To keep a 50 mm toothed belt from wandering off its pulley, a ring is needed at each end of the teeth, turning with them at up to 600 rpm. It fits on a 40.01 mm journal in the 2.25 mm between the pulley's shoulder and a ball bearing, whose inner ring reaches 49.4 mm diameter and whose standing outer ring starts at 59.6. The tooth tips measure 62.4 mm and the belt's back 65.4 across, all inside a fixed 68 mm bore; with four in each module, 2,400 are used a year.

The ring has two jobs in 2.25 mm: stop the belt, and pass the bearing's seat through to the shoulder. That gives it a rim and a hub.

The rim is 66 mm across, 0.3 above the belt's back and 1 mm clear of the bore all round. It is 1.25 mm thick, which leaves 1 mm to the bearing's standing outer ring. A shallow bevel on the belt's side, 1.5 mm wide and 0.4 deep, leads a drifting edge back onto the teeth.

The hub is 48 mm across, so it touches only the inner ring. Its 40.06 mm bore slips over the journal, and the bearing holds it in place.

All of this is round, so it is turned from 6061-T6 tube and parted off, with little metal wasted. Anodising hardens the face that the belt rubs.

The model, in CadQuery:

```python
"""Pulley flange. Keeps the belt on the teeth; its hub bears on the bearing's inner ring only."""

import cadquery as cq

LEAD_IN = 0.5  # chamfer of the bore, at the pulley's shoulder
BEARING_Y = 28
FACE_W = 51.5
FLANGE_D, FLANGE_T, FLANGE_HUB_D, FLANGE_BORE = 66, 1.25, 48, 40.06
FLANGE_L = BEARING_Y - FACE_W / 2
FLANGE_OUTLINE = [(FLANGE_BORE / 2 + LEAD_IN, 0), (FLANGE_D / 2 - 1.5, 0), (FLANGE_D / 2, 0.4), (FLANGE_D / 2, FLANGE_T), (FLANGE_HUB_D / 2, FLANGE_T),
                  (FLANGE_HUB_D / 2, FLANGE_L), (FLANGE_BORE / 2, FLANGE_L), (FLANGE_BORE / 2, LEAD_IN)]

result = cq.Workplane("XZ").polyline(FLANGE_OUTLINE).close().revolve(360, (0, 0, 0), (0, 1, 0))
```
